A gearmotor reaches out through the lid of an optical drum. This part protects it.

Datum: outer face of the lid, motor axis.

- Motor: 60 mm square with rounded corners, standing out 112.5 mm. A 24 mm cable socket is in the middle of its rear end and is plugged in last.
- The lid has a 90 mm opening and four 14 mm holes on radius 61 mm. Opening and holes are centred 3 mm to one side of the motor.
- The motor's stand, inside the lid, has four M6 threads on radius 61 mm. It is slid up to 6 mm to set its gears, then clamped from outside.
- The slack holes must be closed in every position.
- People and tools knock against it during service.
- Quantity: one.

The stand has to be clamped from outside through slack holes, and something must bridge those holes under the screw heads. The cover's own flange can do both, so four M6 screws hold cover, lid and stand together.

The 14 mm holes can lie 3 mm off centre, so they reach to 61 + 3 + 7 = 71 mm. The flange goes to 73 mm and covers them at both ends of the slide. It is 5 mm thick.

The body is a cup with a 90 mm bore and a 3 mm wall, turned from solid 6061-T6 bar, 150 mm across, and anodised black. Tube would leave no metal for the end, which closes in to 28 mm. The motor's rounded corners reach about 40 mm from the axis and clear it by more than 4 mm. Inside, it is 136 mm deep, which leaves 23 mm behind the motor for the plug.

A 28 mm hole in the end lets the plug reach its socket with the cover on. It stays open round the cable, so light can get in there unless it is sealed.

CAD program (CadQuery, mm):

```python
"""Motor cover."""

import cadquery as cq

CLEAR = {2.5: 2.9, 3: 3.4, 4: 4.5, 5: 5.5, 6: 6.6, 8: 9, 10: 11, 12: 13.5, 16: 17.5, 20: 22}

COVER_SCREWS = cq.Workplane("XY").polarArray(61, 45, 360, 4)

piece = (
    cq.Workplane("XZ")
    .polyline([
        (45, 0), (73, 0), (73, 5 - 0.5), (73 - 0.5, 5), (48, 5),
        (48, 140 - 2), (48 - 2, 140), (14, 140), (14, 136), (45, 136),
    ])
    .close()
    .revolve(360, (0, 0), (0, 1))
    .cut(COVER_SCREWS.circle(CLEAR[6] / 2).extrude(5))
)

result = piece
```
